- Part of a compound gear in a servo: it turns with a 44-tooth wheel and drives the next one.
- It runs on a fixed, hardened pin of Ø2.005. Heights are from the deck that the pin stands in.
- Its own wheel is titanium, 1.2 thick, and lies at 0.35 to 1.55. The shape of the wheel's hole is still open.
- The driven wheel has 44 teeth, module 0.3, 20°, shift −0.3, thinned by 0.01. Its axis is 8.4 mm away and its face runs from 1.95 to 3.35. The ratio is 3.67.
- Another gear turns on the same pin above 3.75.
- About 5,000 rpm; 44 mN·m at stall. Grease only, put in at assembly.
- Make 2,000 a year.

At 5,000 rpm the bore rubs on the pin at about 0.5 m/s, so bearing and gear are best made in one from phosphor bronze. A separate bush has no room: the tooth roots are at Ø3.03 and the bore is Ø2.03, with 0.5 mm between them. It is turned and reamed, then hobbed.

There are 12 teeth at module 0.3, shifted out by 0.3 against undercut. At stall they carry 44 / 1.8 = 24 N, or about 190 MPa at the root over the wheel's 1.4 mm face.

The full teeth are 2.15 mm long. Below them the same teeth run on for 1.2 mm, topped to Ø3.9, as a stub that keys into the wheel. The torque passes from tooth to tooth, and bonding only has to hold the wheel in place. A plain Ø3 nose, 0.3 mm high, keeps the wheel off the deck and rubs at a small radius. The whole piece is 3.65 mm long and has 0.05 mm of end play at each end.

The part in CadQuery (millimetres):

```python
"""First pinion, drawn from the underside of its full teeth, which lies 1.55 above the deck.

The heights (_Z) count from the outer face of the case's bottom cover, which puts the deck at 24.4."""

from math import acos, cos, degrees, pi, radians, sin, tan
import cadquery as cq

UPPER_SEAM_Z = 23.3
SEAM_GAP = 0.5
STEP_H = 0.6
COVER_Z = UPPER_SEAM_Z + SEAM_GAP
DECK_Z = COVER_Z + STEP_H


class Gear:
    """Involute spur teeth, 20 degrees; backlash is what each tooth is thinned by."""

    def __init__(self, module, teeth, shift, backlash):
        self.module = module
        self.teeth = teeth
        self.shift = shift
        self.backlash = backlash

    @property
    def pitch_d(self):
        return self.module * self.teeth

    @property
    def tip_d(self):
        return self.pitch_d + 2 * self.module * (1 + self.shift)

    @property
    def root_d(self):
        return self.pitch_d - 2 * self.module * (1.25 - self.shift)


PRESSURE_ANGLE = 20
PINION_1 = Gear(0.3, 12, 0.3, 0.01)
WHEEL_1_W = 1.2
WHEEL_2_W = 1.4
END_PLAY = 0.05
THRUST_H = 0.3
WHEEL_GAP = 0.4
WHEEL_1_Z = DECK_Z + END_PLAY + THRUST_H
PINION_1_Z = WHEEL_1_Z + WHEEL_1_W
WHEEL_2_Z = PINION_1_Z + WHEEL_GAP
PINION_3_Z = WHEEL_2_Z + WHEEL_2_W + WHEEL_GAP
PINION_1_W = PINION_3_Z - END_PLAY - PINION_1_Z
STUB_1_D = 3.9
STUB_LEAD = 0.15
FAST_BORE_D, NOSE_D = 2.03, 3  # gear 1 runs at 5000 rpm, and stands on the deck by a plain nose


def polar(r, angle):
    return r * cos(radians(angle)), r * sin(radians(angle))


def half_tooth(gear, r):
    """Half the angle that a tooth spans at a radius."""
    pressure = radians(PRESSURE_ANGLE)
    roll = acos(min(1, gear.pitch_d / 2 * cos(pressure) / r))
    thick = pi / 2 + 2 * gear.shift * tan(pressure) - gear.backlash / gear.module
    return degrees(thick / gear.teeth + tan(pressure) - pressure - tan(roll) + roll)


def gear_outline(gear, z):
    """Involute flanks and round roots, with a tooth on +X."""
    root, tip, pitch = gear.root_d / 2, gear.tip_d / 2, 360 / gear.teeth
    foot = max(gear.pitch_d / 2 * cos(radians(PRESSURE_ANGLE)), root + 0.4 * gear.module)
    middle = foot + 0.4 * (tip - foot)
    at_foot, at_middle, at_tip = (half_tooth(gear, r) for r in (foot, middle, tip))
    outline = cq.Workplane("XY", origin=(0, 0, z)).moveTo(*polar(foot, -at_foot))
    for at in (k * pitch for k in range(gear.teeth)):
        outline = (
            outline
            .threePointArc(polar(middle, at - at_middle), polar(tip, at - at_tip))
            .threePointArc(polar(tip, at), polar(tip, at + at_tip))
            .threePointArc(polar(middle, at + at_middle), polar(foot, at + at_foot))
            .threePointArc(polar(root, at + pitch / 2), polar(foot, at + pitch - at_foot))
        )
    return outline.close()


def pinion(gear, width, stub_d, stub_l, bore_d, nose_l):
    """Full teeth up from z = 0, the stub below, and under that the nose."""
    tip, stub, bore, foot = gear.tip_d / 2, stub_d / 2, bore_d / 2, -stub_l - nose_l
    spare = (
        cq.Workplane("XZ")
        .polyline([
            (stub - STUB_LEAD, -stub_l),
            (2 * tip, -stub_l),
            (2 * tip, 0),
            (stub, 0),
            (stub, STUB_LEAD - stub_l),
        ])
        .close()
        .revolve(360, (0, 0, 0), (0, 1, 0))
    )
    nose = cq.Workplane("XY", origin=(0, 0, foot)).circle(NOSE_D / 2).extrude(nose_l)
    return (
        gear_outline(gear, -stub_l)
        .extrude(stub_l + width)
        .cut(spare)
        .union(nose)
        .faces(">Z")
        .workplane(origin=(0, 0, 0))
        .hole(bore_d)
        .faces("<Z or >Z")
        .edges("%CIRCLE")
        .filter(lambda e: abs(e.radius() - bore) < 1e-5)
        .chamfer(STUB_LEAD)
    )


result = pinion(PINION_1, PINION_1_W, STUB_1_D, WHEEL_1_W, FAST_BORE_D, THRUST_H)
```
